- Houses a pinion between two rack pistons, at the rear of a yoke.
- Datums: the pinion's axis, and the yoke's rear face.
- An 84 mm boss on the axis stands 6 mm out of that face. Six M12 threads lie 97 mm above and below the axis, at 0 and ±22 mm sideways.
- Pinion: 20° teeth, 110 mm over the tips, from 21 to 67 mm behind the face.
- Racks run crosswise, 60 mm above and below the axis and 43 mm behind the face, in 55 mm bronze sleeves.
- Four barrels, one at each rack end: 58 mm pilot, 6 mm long, and four M10 screws on a 60 mm square, reaching 14 mm in.
- Each barrel pushes off with up to 39 kN. Torque 3.3 kN·m.
- Oil pressure stays in the barrels; the housing holds grease.
- A 10 mm lid closes the rear, held by the same six M12 screws as the block.
- 60 a year.

Everything here depends on bores that cross at the right distance, so the block is milled from one piece of C45, 124 × 216 × 86 mm. The rack bores come first, then the pinion's pocket.

The pocket is 114 mm wide, 2 mm clear of the tips, and open to the rear so that the pinion can go in after the racks. Its 20 mm floor has an 84.1 mm hole that centres the block on the boss. Six through holes take the long screws. The torque puts about 5.6 kN on each.

The screw holes pass the rack bores with only 2.75 mm of wall. No oil pressure reaches these bores, but the teeth push each rack out against that wall with up to 39 × tan 20° = 14 kN. Even on only 50 mm of the sleeve's length, that is about 5.2 MPa. A flat strip 2.75 mm thick across the 13.5 mm hole would then see 0.75 × 5.2 × (13.5 / 2.75)² = 94 MPa, against a yield of about 300 MPa, so the wall is acceptable. Each barrel's 39 kN puts 9.8 kN on an M10 screw, about 170 MPa. The threads are 17 mm deep. Two on each side break into the grease pocket, so their screws need thread locker.

The model, in CadQuery:

```python
"""Swivel block. Origin at its centre, on the pinion's axis, 43 mm behind the yoke's rear face. x runs along the racks, y up, z away from the yoke."""

import cadquery as cq

CLEAR = {3: 3.4, 4: 4.5, 5: 5.5, 6: 6.6, 8: 9, 10: 11, 12: 13.5}
REAR_BOSS_D = 84
BLOCK_W = 124
BLOCK_H = 216
BLOCK_L = 86
BLOCK_BOLTS = [(x, y) for x in (-22, 0, 22) for y in (-97, 97)]
POCKET_D, POCKET_FLOOR = 114, -23
RACK_OFF = 60
SLEEVE_D = 55
SWIVEL_PILOT_D = 58
SWIVEL_PILOT = 6
SWIVEL_FLANGE_BOLTS = 60


def grid(x, y):
    """The four corners of a rectangle of that size."""
    return [(i * x / 2, j * y / 2) for i in (-1, 1) for j in (-1, 1)]


BLOCK_PILOT, FLANGE_TAP, PILOT_SEAT = REAR_BOSS_D + 0.1, 17, SWIVEL_PILOT + 0.5
BLOCK_TAPS = [(side * RACK_OFF + y, z) for side in (-1, 1) for y, z in grid(SWIVEL_FLANGE_BOLTS, SWIVEL_FLANGE_BOLTS)]
RACKS = [(-RACK_OFF, 0), (RACK_OFF, 0)]

part = (
    cq.Workplane("XY")
    .box(BLOCK_W, BLOCK_H, BLOCK_L)
    .faces(">Z")
    .workplane(origin=(0, 0, 0))
    .pushPoints([(0, 0)])
    .hole(POCKET_D, BLOCK_L / 2 - POCKET_FLOOR)
    .pushPoints([(0, 0)])
    .hole(BLOCK_PILOT)
    .pushPoints(BLOCK_BOLTS)
    .hole(CLEAR[12])
    .faces(">X")
    .workplane(origin=(0, 0, 0))
    .pushPoints(RACKS)
    .hole(SLEEVE_D)
)
for side in ("<X", ">X"):
    part = (
        part.faces(side)
        .workplane(origin=(0, 0, 0))
        .pushPoints(RACKS)
        .hole(SWIVEL_PILOT_D, PILOT_SEAT)
        .pushPoints(BLOCK_TAPS)
        .hole(10, FLANGE_TAP)
    )

result = part
```
